- Job: the foot of one side of a three-sided steel machine base. It carries the walls and passes the machine's reaction to the foundation.
- Datum: machine centre, x along the side, y negative outward, z from the foundation side of the plate.
- Walls stand on it at y -905 to -925 and y -1,430 to -1,450, up to x ±1,145.
- It meets the next side's plate on a line from (±1,000, -577) to (±1,150, -664).
- Four M30 foundation studs at x ±780, y -990 and -1,365, set in mortar. Their holes in the foundation are drilled through the plate, once the base stands in place.
- Two locating brackets on the outer edge at x ±880, each with two M8 screws 64 apart at z 20.
- Load: about 18 kN of lift at each stud, reversing.
- Damp test cell; hands reach the outer edge.
- 30 a year.

The studs pull between the walls, so the plate works in bending. A stud sits 65 mm from the nearest wall. If its 18 kN spreads over 130 mm of 30 mm plate, the stress is 18,000 x 65 / 19,500 = 60 MPa. A 20 mm plate would see 135 MPa beside a weld, with a reversing load.

I flame cut it from S355, which welds readily to the walls. The outer edge stands 5 mm beyond the outer wall. At the corners the plate runs on to the mitre line, so that three plates weld into a closed ring, with a slanting inner edge leading there.

The stud holes are 40 mm. A 33 mm hole would leave room for mortar round an M30 but not for the drill: a bonded M30 usually takes a 35 mm hole in the concrete, and that drill has to pass through the plate. The 58 mm collar of the stud's nut still covers the holes, by 9 mm all round. The bracket holes are tapped M8, 20 mm deep, into the edge. The free upper edges get a 0.5 mm chamfer and the outer corners a 2 mm radius; the mitred edges stay square for welding.

CAD program (FreeCAD, mm):

```python
"""Floor plate."""

import math
import FreeCAD as App
import Part
from FreeCAD import Vector


def tan(degrees):
    return math.tan(math.radians(degrees))


def both(*values):
    return [k * v for v in values for k in (-1, 1)]


PITCH = {3: 0.5, 4: 0.7, 5: 0.8, 6: 1, 8: 1.25, 10: 1.5, 12: 1.75, 16: 2, 20: 2.5, 24: 3}
EDGE_BREAK, CORNER_BREAK = 0.5, 2  # the chamfer on cut edges that a hand meets, and the radius on a plate's free corners
FLOOR_T = 30
OUTER_R = 1450
FLOOR_R, FLOOR_INNER_R, FLOOR_GUSSET = 1455, 860, 700
FOOT_X = 1145  # half the length of a side at the floor
BRACKET_X = 880
BRACKET_SCREWS = [(x, 18) for x in both(32)]
ANCHOR_PLATE = (100, 100, 2)
HOLD_DOWNS = [(x, -r) for x in both(780) for r in (990, 1365)]  # M30 studs take the cylinders' reaction; the red brackets only locate
HOLD_DOWN_HOLE = 40  # passes the 35 mm drill for the studs' holes in the foundation


def tapped(at, along, thread, length):
    """A hole with so much thread, drilled three pitches deeper. Threads are plain, at their major diameter."""
    pitch = PITCH[thread]
    depth = math.ceil(length + 3 * pitch)
    d = round((thread - pitch) * 20) / 20
    drilled = Part.makeCylinder(d / 2, depth, at, along)
    return drilled.fuse(Part.makeCylinder(thread / 2, length, at, along)).removeSplitter()


def straight(points, d, thickness):
    return [Part.makeCylinder(d / 2, thickness + 2, Vector(x, y, -1)) for x, y in points]


FLOOR_HOLES = [*(tapped(Vector(k * BRACKET_X + x, -FLOOR_R, z + ANCHOR_PLATE[2]), Vector(0, 1, 0), 8, 20) for k in (-1, 1) for x, z in BRACKET_SCREWS),
               *straight(HOLD_DOWNS, HOLD_DOWN_HOLE, FLOOR_T)]


def symmetric(points):
    return points + [(-x, y) for x, y in reversed(points)]


def level_edges(piece, height):
    """The edges of a plate that lie at this height."""
    return [edge for edge in piece.Edges if all(abs(v.Z - height) < 0.01 for v in edge.Vertexes)]


def mitred(x):
    """The point at x on the line where two sides of the base meet."""
    return x, -x * tan(30)


def off_mitre(edges):
    """The edges but for those where two sides of the base are welded together."""
    return [edge for edge in edges if abs(edge.CenterOfMass.y - mitred(abs(edge.CenterOfMass.x))[1]) > 0.01]


def make_floor_plate():
    end = FOOT_X + FLOOR_R - OUTER_R
    points = symmetric([(end, -FLOOR_R), mitred(end), mitred(end - 150), (FLOOR_GUSSET, -FLOOR_INNER_R)])
    outline = Part.makePolygon([Vector(x, y, 0) for x, y in points + points[:1]])
    plate = Part.Face(outline).extrude(Vector(0, 0, FLOOR_T))
    corners = [edge for edge in plate.Edges
               if abs(edge.CenterOfMass.y + FLOOR_R) < 0.01 and abs(edge.CenterOfMass.z - FLOOR_T / 2) < 0.01]
    plate = plate.makeFillet(CORNER_BREAK, corners)
    plate = plate.makeChamfer(EDGE_BREAK, off_mitre(level_edges(plate, FLOOR_T)))
    return plate.cut(FLOOR_HOLES)


result = make_floor_plate()
Part.show(result)
```
